Three hoses of 12 mm bore join the stainless tank of our chiller: pump feed, return and overflow. Design one hose fitting for all three, to be welded into the tank from outside.

Measured outwards from the tank wall's outer face:
- The wall is 1.2 or 1.9 mm thick, with a 12.2 mm hole.
- Foam covers the tank up to 10 mm.
- At the overflow, the cabinet's rear panel has its outer face at 15.8 mm, with a 19 mm hole round the fitting. The customer pushes the hose on from outside and may pull it sideways with 30 N.

In the return fitting, a tube of 9.525 mm outside diameter is welded into the bore from the tank's side. The flow is 2 L/min of water or glycol. At three per chiller we use 4,500 a year.

The overflow sets the length. Its hose goes on outside the rear panel, 15.8 mm from the tank, so a plain 15 mm shank runs out to 19 mm and the hose tail starts there. The shank passes the panel's hole with 2 mm all round, and also carries the other two hoses clear of the foam.

The bore is 9.6 mm, so that the return's 9.525 mm tube slides in with little gap to weld. At 2 L/min the coolant moves at 33,300 / 72.4 = 460 mm/s.

The tail has three teeth, 12.8 mm over their crests, which stretch the 12 mm hose by 7 %. Each slopes gently towards the tip and steeply towards the tank: the hose goes on easily and holds against a pull. The tip is 11.6 mm, to start the hose.

A 12 mm spigot, 1.2 mm long, centres the fitting for welding. It is turned from 304 bar, like the tank. A 30 N pull at the tip gives 30 × 37 / 100 mm³ = 11 MPa at the spigot.

The part in CadQuery (millimetres):

```python
"""Barb."""

import cadquery as cq

T = 1.21
HOSE, BORE, COLLAR, SHANK, TOOTH = 12, 9.6, 15, 19, 6
TEETH = 3
CREST = 0.4


def teeth(root):
    """The outside of a hose tail, from its root to its tip."""
    points = []
    for k in range(TEETH):
        z = root + k * TOOTH
        points += [(HOSE, z + 1.5), (HOSE + 2 * CREST, z + 2.2), (HOSE, z + TOOTH)]
    return [(HOSE, root), *points[:-1], (HOSE - CREST, points[-1][1])]


outside = [(HOSE, -T), (HOSE, 0), (COLLAR, 0), (COLLAR, SHANK), *teeth(SHANK)]

result = (
    cq.Workplane("XZ")
    .polyline([(BORE / 2, outside[0][1]), *((d / 2, z) for d, z in outside), (BORE / 2, outside[-1][1])])
    .close()
    .revolve(360, (0, 0, 0), (0, 1, 0))
)
```
